This worm turns a ring of 62 teeth, module 5, 20° and a right-hand helix of 4.5°, once in 62 turns, and the ring must not be able to turn it back. The ring's axis lies 179 mm away at right angles; its tips are hollowed to 310 mm across and its roots lie at a radius of 148.2 mm. From the worm's middle, each way, a seal and a needle bearing run on a 60 mm track from 86 to 119 mm, and a 40 mm bore thrust bearing starts at 120 mm. On the input side a 38 mm seal sits from 140 to 147 mm. There a 25 mm motor shaft with an 8 mm key enters as far as 105 mm from the middle and gives 340 N m. The worm is fitted endways through a 68 mm hole. A gust puts 249 kN on the thread, either way; 1,500 a year.

One start gives 62:1 and a lead angle of 5.2° where the flanks bear, which friction above 0.085 holds. Shaking can make the flanks creep all the same, so where the machine shakes, the motor needs a brake.

The thread wraps round the ring so that five or six teeth share the load. Its crest grows from 59 mm at the waist to 66 mm, which still passes the 68 mm hole. The waist's root is 44 mm thick with 3 mm fillets; up to about 670 MPa is estimated there, to be tested. The thread is thinned beyond two turns from the waist, so each tooth takes up load gently.

31CrMoV9 is bought tempered and nitrided after cutting, which gives hard flanks and tracks with little distortion. The shaft is turned, the thread is milled in one holding, and the tracks are ground.

Shoulders at 120 mm carry the thrust. The keyed socket is 53 mm deep, 7 mm more than the motor shaft needs, and ends in a groove where the slotting tool runs out.

The part in CadQuery (millimetres):

```python
"""Worm."""

import math
import cadquery as cq

CENTRES = 179  # ring axis to worm axis
MODULE = 5
TEETH = 62
PRESSURE = 20
HELIX = 4.5
SHIFT = -0.2
PITCH_R, TOOTH_STEP = MODULE * TEETH / 2 / math.cos(math.radians(HELIX)), 360 / TEETH
LEAD_IN = 1
BREAK = 0.5
SEAL_D = 38
SEAL_LEAD = 1.5
LEAD = 2 * math.pi * PITCH_R / TEETH
WORM_D, ROOT_D, WORM_END_D, NECK_D, ROOT_FILLET = 59, 44, 66, 59, 3
THREAD_TURNS, THREAD_END, NECK_END, RAMP = 8, 46, 82, 30
ROOT_EASE = 0.2  # times the square of the turns from the waist: room for the corners of the teeth
CROWNING, CONTACT_R = 0.003, 152  # times the square of the distance from that radius: keeps the load off crest and tip
EASE_FROM, FLANK_EASE = 2, 0.15  # the thread is thinned beyond so many turns, so that it takes up each tooth gently
TRACK_D, JOURNAL_D, SHOULDER_R = 59.99, 40.01, 0.8  # h5 under needles and seal, k6 in the thrust washer
NOSE_L, NOSE_DROP = 3, 1.2  # leads the shaft seal on
INPUT_END, FAR_END = 151, 137
SOCKET_D, SOCKET_DEEP, KEY_W, KEY_TOP = 25, 53, 8, 15.8  # 25 mm motor shaft, DIN 6885 key
CHIP_GROOVE_D, CHIP_GROOVE_W, CENTRE_D = 32.5, 6, 6
SHOULDER = 120
CREST_R = CENTRES - WORM_D / 2  # the thread's crest, from the ring's axis


def tan(angle):
    return math.tan(math.radians(angle))


def polar(r, angle):
    return r * math.cos(math.radians(angle)), r * math.sin(math.radians(angle))


def tooth_angle(r):
    """Half of what an involute tooth spans at that radius, before the backlash comes off."""
    pressure = math.atan(tan(PRESSURE) / math.cos(math.radians(HELIX)))
    at = math.acos(PITCH_R * math.cos(pressure) / r)
    return math.degrees((LEAD / 4 + SHIFT * MODULE * math.tan(pressure)) / PITCH_R + math.tan(pressure) - pressure - math.tan(at) + at)


def worm_flank(turns, side, r):
    """Where a tooth's flank passes at radius r of the ring, so many turns from the waist, as (radius of the worm, distance along it)."""
    eased = CROWNING * (r - CONTACT_R) ** 2 + FLANK_EASE * max(side * turns - EASE_FROM, 0) ** 2
    across, along = polar(r, turns * TOOTH_STEP + side * (tooth_angle(r) + math.degrees(eased / r)))
    return CENTRES - across, along


def filleted_flank(points, opposite, side):
    """The fillet from the groove's root, and the flank from there on."""
    reach = [(p - points[0]).Length for p in points]
    flank = cq.Edge.makeSpline(points, parameters=reach)
    normal = cq.Vector(0, 0, 1)
    outward = normal.cross(opposite - points[0]).normalized() * side
    low, high = 0.0, reach[-1]
    for _ in range(50):
        at = (low + high) / 2
        touch = flank.positionAt(at, mode="parameter")
        inward = flank.tangentAt(at, mode="parameter").cross(normal) * side
        centre = touch + inward * ROOT_FILLET
        if (centre - points[0]).dot(outward) < ROOT_FILLET:
            low = at
        else:
            high = at
    fillet = cq.Edge.makeThreePointArc(
        centre - outward * ROOT_FILLET,
        centre - (outward + inward).normalized() * ROOT_FILLET,
        touch,
    )
    return fillet, flank.trim(at, reach[-1])


def thread_section(turns):
    """The groove's section in a plane through the worm's axis."""
    root, over = CENTRES - ROOT_D / 2 + ROOT_EASE * turns ** 2, CREST_R - BREAK
    left, right = ([cq.Vector(*worm_flank(turns, side, root + (over - root) * k / 3)) for k in range(4)] for side in (1, -1))
    left_fillet, left_flank = filleted_flank(left, right[0], 1)
    right_fillet, right_flank = filleted_flank(right, left[0], -1)
    return cq.Wire.assembleEdges([
        left_fillet,
        left_flank,
        cq.Edge.makeLine(left[-1], right[-1]),
        right_flank,
        right_fillet,
        cq.Edge.makeLine(right_fillet.startPoint(), left_fillet.startPoint()),
    ])


def half_turn(start):
    return cq.Solid.makeLoft([
        thread_section(turns).moved(cq.Location((0, 0, 0), (90, 0, 360 * turns - 90)))
        for turns in (start + k / 20 for k in range(11))
    ])


def worm_outline(end):
    """Half of the turned shaft, from the waist's arc to that end, as (radius, distance from the middle)."""
    nose = [(SEAL_D / 2, end - NOSE_L), (SEAL_D / 2 - NOSE_DROP, end)] if end == INPUT_END else []
    return [(WORM_END_D / 2, math.sqrt(CREST_R ** 2 - (CENTRES - WORM_END_D / 2) ** 2)), (WORM_END_D / 2, THREAD_END),
            (NECK_D / 2, THREAD_END + (WORM_END_D - NECK_D) / 2 / tan(RAMP)), (NECK_D / 2, NECK_END), (TRACK_D / 2, NECK_END + SEAL_LEAD),
            (TRACK_D / 2, SHOULDER - SEAL_LEAD), (TRACK_D / 2 - BREAK, SHOULDER), (JOURNAL_D / 2, SHOULDER),
            (JOURNAL_D / 2, FAR_END - NOSE_L), (SEAL_D / 2, FAR_END), *nose]


near, far = worm_outline(INPUT_END), [(r, -z) for r, z in worm_outline(FAR_END)]
grooves = [half_turn(k / 2) for k in range(-THREAD_TURNS, THREAD_TURNS)]

worm = (
    cq.Workplane("XZ")
    .polyline([*near, (0, INPUT_END), (0, -FAR_END), *reversed(far)])
    .threePointArc((WORM_D / 2, 0), near[0])
    .close()
    .revolve(360, (0, 0, 0), (0, 1, 0))
)
worm = (
    worm.edges("%CIRCLE")
    .filter(lambda e: abs(e.radius() - JOURNAL_D / 2) < 0.01 and abs(abs(e.Center().z) - SHOULDER) < 0.01)
    .fillet(SHOULDER_R)
)
for groove in grooves:
    worm = worm.cut(groove)

worm = worm.faces(">Z").workplane().cskHole(SOCKET_D, SOCKET_D + 2 * LEAD_IN, 90, SOCKET_DEEP)
socket_floor = cq.Workplane("XY", origin=(0, 0, INPUT_END - SOCKET_DEEP))
worm = (
    worm
    .cut(socket_floor.box(KEY_TOP, KEY_W, SOCKET_DEEP, centered=(False, True, False)))
    .cut(socket_floor.circle(CHIP_GROOVE_D / 2).extrude(CHIP_GROOVE_W))
    .cut(cq.Solid.makeCone(CENTRE_D / 2, 0, CENTRE_D / 2 / tan(30), cq.Vector(0, 0, -FAR_END), cq.Vector(0, 0, 1)))
)

result = worm
```
